An adult must be able to set the height of a swing's seat by hand, and the setting must hold once a child sits down. Please design the small fitting on the rope that does this.

The rope is 10 mm three-strand polypropylene. It comes up from the seat, passes through the fitting, goes up over a ring and returns to end in a loop on the fitting. At proof load the run below pulls with 1,000 N, and the two runs above with 500 N each. With the seat empty, rope must feed through by hand.

It hangs free, in reach of children's hands, in all weathers. There are two on each swing, so 4,000 a year. The rope must not be cut or slip out sideways.

Friction can do the locking: a rope woven through two eyes grips harder the more it is pulled, with no moving part to rust. I bend the fitting from one piece of 5.5 mm round wire, which has no edge along its length to cut the rope, and have its two cut ends tumbled smooth.

Each eye has a 13 mm mean radius, so its opening is 20.5 mm. The 10 mm rope lies in each eye twice: the round turn and the weave in the lower, the weave and the looped end in the upper. Side by side they fill 20 mm and leave only 0.5 mm. Slack rope gives when squeezed, but that is tight for feeding by hand, so try it with the real rope before wire is bent in quantity. The wire turns 318 degrees in each eye and stops about 2 mm short of the other, a gap the rope can't slip through.

The eyes aren't welded, so the wire must not open under load. The looped end pulls with 500 N at a lever of 13 mm: 6.5 Nm, or about 400 MPa. Mild steel would yield. I use boron steel 23MnB4, hardened to 36 HRC, roughly 1,100 MPa. The coat is zinc flake, since it needs no acid bath that could make hardened wire brittle.

CAD program (FreeCAD, mm):

```python
"""Figure eight. The height adjuster: a round turn on its lower eye and a weave round its waist lock the rope under load."""

import math

import FreeCAD as App
import Part
from FreeCAD import Vector

EIGHT_WIRE = 5.5
EIGHT_R = 13
EIGHT_TURN = 318


def wire(path, d):
    start = path.Edges[0]
    u = start.FirstParameter
    circle = Part.makeCircle(d / 2, start.valueAt(u), start.tangentAt(u))
    return path.makePipeShell([Part.Wire([circle])], True, False)


def on_eye(turn):
    """Point on the upper eye, so many degrees round from the waist."""
    a = math.radians(turn)
    return Vector(EIGHT_R * math.sin(a), 0, EIGHT_R * (1 - math.cos(a)))


end = on_eye(EIGHT_TURN)
mid = on_eye(EIGHT_TURN / 2)
waist = Vector(0, 0, 0)

path = Part.Wire([
    Part.Arc(end, mid, waist).toShape(),
    Part.Arc(waist, -mid, -end).toShape(),
])

result = wire(path, EIGHT_WIRE)
Part.show(result)
```
